Each drive wheel of a robot cleaner swings on an arm, and each arm needs a fixed pin to swing on. Distances run outboard from the end face of the plastic boss that holds the pin.
- Boss: bore reamed to 4.96 mm, 33 deep.
- Arm, zinc: from 0.3 to 15.1, bore 5.2, swings 29°.
- Lever, nylon: from 15.4 to 18.4, bore 5.25, swings 12° and must not slip off.
- The robot's rim begins at 20.3.

With the robot's whole weight on one wheel, the arm loads the pin with 54 N upward and 140 N rearward. Because the wheel sits inboard, the first acts along a line 16 mm inside the boss's face; the second comes from the arm's stop, up to 2.3 mm outside it. The pin goes in from outboard and stays for life, in dust and splashes. Volume is 600,000 a year.

The pin sticks out of its boss like a cantilever, and the worst bending is at the boss's face: 54 × 16 = 864 N mm upward and 140 × 2.3 = 322 rearward, or 922 together. For 5 mm diameter the modulus is 12.3 mm³, so the stress is about 75 MPa. Cold-headed low-carbon steel takes that; zinc plating protects it.

The shank is 44 mm long. Some 25 mm of it grips in the boss, five diameters, which spreads the load in the plastic. The tip is knurled so that the pin cannot turn with the arm.

A head keeps the lever on. It is 7.8 mm across and 1.4 thick, and its underside stops 0.25 mm short of the lever, so nothing is clamped. Its top is then at 20.05, just inside the rim. Heading forms it from wire in one go, which suits this quantity far better than turning. The tip is chamfered by 0.4 mm to lead in.

CAD program (CadQuery, mm):

```python
"""Pivot pin. z points outboard from the underside of the head, which lies 18.65 mm outboard of the boss's end face. The knurl at the tip is not drawn."""

import cadquery as cq

PIVOT_D = 5
PIVOT_LENGTH = 44

diameter = PIVOT_D
length = PIVOT_LENGTH

r = diameter / 2
pin = (
    cq.Workplane("XZ")
    .polyline([(0, 1.4), (r + 1.1, 1.4), (r + 1.4, 1.1), (r + 1.4, 0), (r, 0), (r, 0.4 - length), (r - 0.4, -length), (0, -length)])
    .close()
    .revolve(360, (0, 0, 0), (0, 1, 0))
)

result = pin
```
